An HC-SR04 ultrasonic module has to look ahead over the top of a robot's upright controller board. Set the origin midway between its two cans, with z up. The cans are 16 mm across, 12 mm long and 26 mm apart; the module's 45 x 20 mm board is behind them, and a crystal 11 mm wide stands between them from z = 5.5 to 9.9. The controller board's top edge is at z = -18, and two M2 screws come through it from the front at x = ±8, z = -26. Behind it two ribs, 2.5 mm thick at x = ±11.5, touch the board above z = -21.5 and stand 3.5 mm off it further down; their hooks reach z = -15.5. The module weighs 9 g and is pushed in from behind by a child, without tools. 20,000 holders are needed each year.

With only 9 g to carry, a flat 2.5 mm ABS plate against the controller board's back will do: a 51 x 28 mm head and a tab down to the screws. The head ends at z = -14.6, 0.9 mm above the ribs' hooks.

Can diameters vary, so a closed hole would be loose or tight. I cut a 16.2 mm high opening round both cans and split the head's top with a 1.6 mm slit. Two low pips on the outer side of each can reach 0.2 mm into its outline, so the two halves spring outward and grip. The opening rises to z = 10.3 in the middle to clear the crystal.

The tab is 20 mm wide where it passes between the ribs' feet. Lower down the ribs stand clear, and there it widens to 23 mm to leave material round the nuts. Their pockets leave 1 mm of floor.

The model, in build123d:

```python
"""Sensor holder. The middle between the cans is its origin. It is drawn flat: y is the brief's z, and z points ahead, from the module's board at 0 to the controller board's back at 2.5. The slit lets the two halves spring onto the cans."""

from build123d import *

SCREW_HOLE = 2.2
NUT_AF = 4
NUT_POCKET = 4.1
PLATE_FLOOR = 1
BOARD_Z = 9  # the controller board's lower edge above the ground under the robot
HOLDER_SCREW_X, HOLDER_SCREW_Y = 8, 72
PLATE, PLATE_EDGE, DRAFT = 2.5, 0.35, 1
PLAY = 0.1
BITE = 0.1
CRUSH_R = 0.3
SENSOR_Z = 107
EYE_D = 16
EYE_PITCH = 26
HOLDER_W, HOLDER_H, HOLDER_R, HOLDER_DROP = 51, 28, 5, 0.6
HOLDER_WINDOW_UP, HOLDER_SLIT, TAB_W, TAB_Z = 10.3, 1.6, 20, 77.5
TAB_EAR_W, TAB_EAR_Z = 23, 84  # the tab is wider round its nuts
JAW_R, JAW_ANGLE, JAW_SPRING = 1.5, 35, 0.2  # two low pips seat each can, and spring the holder's side so far
UP = (Align.CENTER, Align.CENTER, Align.MIN)


def outline(corners):
    """A closed outline through corners (x, y, radius)."""
    with BuildSketch() as sketch:
        Polygon(*[(x, y) for x, y, _ in corners], align=None)
        for x, y, radius in corners:
            if radius:
                fillet(sketch.vertices().sort_by_distance((x, y, 0))[0], radius)
    return sketch.sketch if sketch.face().normal_at().Z > 0 else Sketch([-sketch.face()])


def both_sides(half):
    """The corners of the +x half, followed by their mirror image."""
    return half + [(-x, y, radius) for x, y, radius in reversed(half)]


def rim_edges(part):
    """The edges of a plate's two faces."""
    faces = part.faces().sort_by(Axis.Z)
    return faces[0].edges() + faces[-1].edges()


def crush_rib(length):
    """A thin upright rib that yields to what is pressed past it on either side in x; its upper end is the lead-in."""
    with BuildPart() as rib:
        with BuildSketch(Plane.XZ):
            Polygon((-2 * CRUSH_R, 0), (2 * CRUSH_R, 0), (2 * CRUSH_R, length - 1), (0, length), (-2 * CRUSH_R, length - 1), align=None)
        extrude(amount=2 * CRUSH_R, both=True)
        Cylinder(CRUSH_R, length, align=UP, mode=Mode.INTERSECT)
    return rib.part


def nut_pocket(depth, outward=0.0):
    """The room of an M2 nut's pocket, from its floor up, with flats toward y and its play moved outward along y. Three crush ribs keep the nut in it."""
    with BuildPart() as pocket:
        with BuildSketch(), Locations((0, outward)):
            RegularPolygon(NUT_POCKET / 2, 6, major_radius=False)
        extrude(amount=depth, taper=-DRAFT / 2)
        with PolarLocations(NUT_AF / 2 - BITE + CRUSH_R, 3, start_angle=90):
            add(crush_rib(PLATE - PLATE_FLOOR - PLAY), mode=Mode.SUBTRACT)
    return pocket.part


top, bottom = HOLDER_H / 2 - HOLDER_DROP, -HOLDER_H / 2 - HOLDER_DROP
half = [(TAB_EAR_W / 2, TAB_Z - SENSOR_Z, 2), (TAB_EAR_W / 2, TAB_EAR_Z - SENSOR_Z, 0.8), (TAB_W / 2, TAB_EAR_Z - SENSOR_Z, 0.5),
        (TAB_W / 2, bottom, 0.6), (HOLDER_W / 2, bottom, HOLDER_R), (HOLDER_W / 2, top, HOLDER_R),
        (HOLDER_SLIT / 2, top, 1), (HOLDER_SLIT / 2, HOLDER_WINDOW_UP, 1), (EYE_PITCH / 2, HOLDER_WINDOW_UP, 0.8), (EYE_PITCH / 2, 0, 0)]
with BuildPart() as holder:
    with BuildSketch():
        add(outline(both_sides(half)))
        SlotCenterToCenter(EYE_PITCH, EYE_D + 2 * PLAY, mode=Mode.SUBTRACT)
    extrude(amount=PLATE)
    fillet(rim_edges(holder), PLATE_EDGE)
    with BuildPart(mode=Mode.PRIVATE) as jaw:
        Cylinder(JAW_R, PLATE - 0.2)
        fillet(jaw.edges().filter_by(GeomType.CIRCLE), 0.6)
    for s in (-1, 1):
        with Locations((s * EYE_PITCH / 2, 0, PLATE / 2)), PolarLocations(EYE_D / 2 - JAW_SPRING + JAW_R, 2, 90 - 90 * s - JAW_ANGLE, 4 * JAW_ANGLE):
            add(jaw.part)
    with Locations(*[(s * HOLDER_SCREW_X, BOARD_Z + HOLDER_SCREW_Y - SENSOR_Z, PLATE - PLATE_FLOOR) for s in (-1, 1)]):
        add(nut_pocket(PLATE), rotation=(0, 180, 30), mode=Mode.SUBTRACT)
        Hole(SCREW_HOLE / 2)

result = holder.part
```
